One roller chain (12.7 mm pitch) drives a row of 24 conveyor rollers by running straight over their sprockets. It wraps only the first and last, at x ±1,196 mm; on the others it merely touches the top and would climb off under load. Keep it down.

Across the deck, y is measured from the middle, and heights from the floor, in mm. The chain's centre is at y 358, it is 17 wide over its pins, and its link plates reach 651.5 high. Beside it a flat aluminium flange lies at height 639, with five M5 screw points at y 388, x 0, ±520 and ±1,040. There is free room from y 345 to 400. The same screws, with heads 8.5 mm wide, also clamp a guard of 1.5 mm steel sheet on top of the part. It runs the whole length, lies from y 343 to 395, and its edge at y 343 is turned down by at least 16 mm.

The chain pulls with up to 0.4 kN; at a jammed roller it may lift with about 0.2 kN. It runs at 0.24 m/s, with little oil. 40 a year.

A rail along the straight run guards all 22 middle sprockets at once. I make it of HDPE, which lets steel links rub on it with little oil and little noise, sawn from a profile, drilled, and milled for the slots.

The section is an L. A foot 19 mm square stands on the flange, and an arm 6 mm thick reaches from it over the chain to y 350. The arm's underside is at 652, half a millimetre above the link plates. The chain runs free, but it cannot rise far enough to leave a tooth.

At a jammed roller, 0.2 kN acts 18 mm out from the foot. Spread over some 50 mm of length, that is about 12 MPa, roughly half of what HDPE bears.

Midway between two screws, the rail alone would be too soft: 200 x 520³ / (192 x 1,000 MPa x 16,000 mm⁴) is about 9 mm of bow, and 6.5 mm takes the chain off the teeth. The steel guard on top is some fifteen times as stiff and keeps the rise under 2 mm, twist included. It also holds the rail down at the screws, whose heads are hardly wider than the holes, so the rail must never run without it.

The rail is 2,300 mm long and stops 46 mm short of the end sprockets' axes, where the chain begins to turn down. The middle hole is 8.2 mm, to take a metal sleeve round its M5 screw. The four outer ones are slots along the rail, 8.2 mm wide and 14 mm long, for the same sleeves. They allow for heat: HDPE grows about 0.16 mm per metre and degree more than the aluminium, so 15 degrees move the outermost holes by 2.5 mm, and in round holes the screws would have only 0.6 mm of play. The slots leave the 8 mm sleeves 3 mm each way.

The model, in build123d:

```python
"""Chain keeper."""

from functools import cache
from math import acos, sin, tan
from build123d import *

MEMBER_X = (-1040, -520, 0, 520, 1040)
GUIDE_FOOT = 376
GUIDE_SCREW_Y = 388
KEEPER, KEEPER_END = [(GUIDE_FOOT, 639), (395, 639), (395, 658), (350, 658), (350, 652), (GUIDE_FOOT, 652)], 1150
KEEPER_SLEEVE = (8, 1, KEEPER[2][1] - KEEPER[0][1])  # takes the screw's load off the plastic; tube: diameter, wall, length
KEEPER_SLOT = 14  # length of the outer holes, in which the rail grows with heat


def wire_face(runs):
    """A face from (start, middle, end) arcs or sharp (point, None, point) corners, joined by straight lines."""
    edges = []
    for (a, mid, b), (c, _, _) in zip(runs, runs[1:] + runs[:1]):
        if mid is not None:
            edges.append(Edge.make_three_point_arc(a, mid, b))
        if (c - b).length > 1e-6:
            edges.append(Edge.make_line(b, c))
    face = Face(Wire(edges))
    return face if face.normal_at().Z > 0 else -face


def outline(points):
    """A polygon; a third number rounds that corner."""
    runs = []
    for before, point, after in zip(points[-1:] + points[:-1], points, points[1:] + points[:1]):
        p = Vector(point[:2])
        if len(point) == 2:
            runs.append((p, None, p))
            continue
        u, v = (Vector(before[:2]) - p).normalized(), (Vector(after[:2]) - p).normalized()
        half = acos(u.dot(v)) / 2
        reach = point[2] / tan(half)
        runs.append((p + u * reach, p + (u + v).normalized() * (point[2] / sin(half) - point[2]), p + v * reach))
    return wire_face(runs)


def rod(d, z0, z1, points=((0, 0),), plane=Plane.XY, mode=Mode.ADD):
    add([Solid.make_cylinder(d / 2, z1 - z0, Plane(plane.from_local_coords((*p, z0)), z_dir=plane.z_dir)) for p in points], mode=mode)


def bore(d, z0, z1, points=((0, 0),), plane=Plane.XY):
    rod(d, z0, z1, points, plane, Mode.SUBTRACT)


@cache
def make_chain_keeper():
    """Holds the chain down on the sprockets."""
    with BuildPart() as keeper:
        with BuildSketch(Plane.YZ):
            add(outline(KEEPER))
        extrude(amount=KEEPER_END, both=True)
        bore(KEEPER_SLEEVE[0] + 0.2, KEEPER[0][1], KEEPER[2][1], [(0, GUIDE_SCREW_Y)])  # holds the rail's middle in place
        with BuildSketch(Plane.XY.offset(KEEPER[0][1])):
            with Locations(*[(x, GUIDE_SCREW_Y) for x in MEMBER_X if x]):
                SlotOverall(KEEPER_SLOT, KEEPER_SLEEVE[0] + 0.2)
        extrude(amount=KEEPER[2][1] - KEEPER[0][1], mode=Mode.SUBTRACT)
    return keeper.part


result = make_chain_keeper()
```
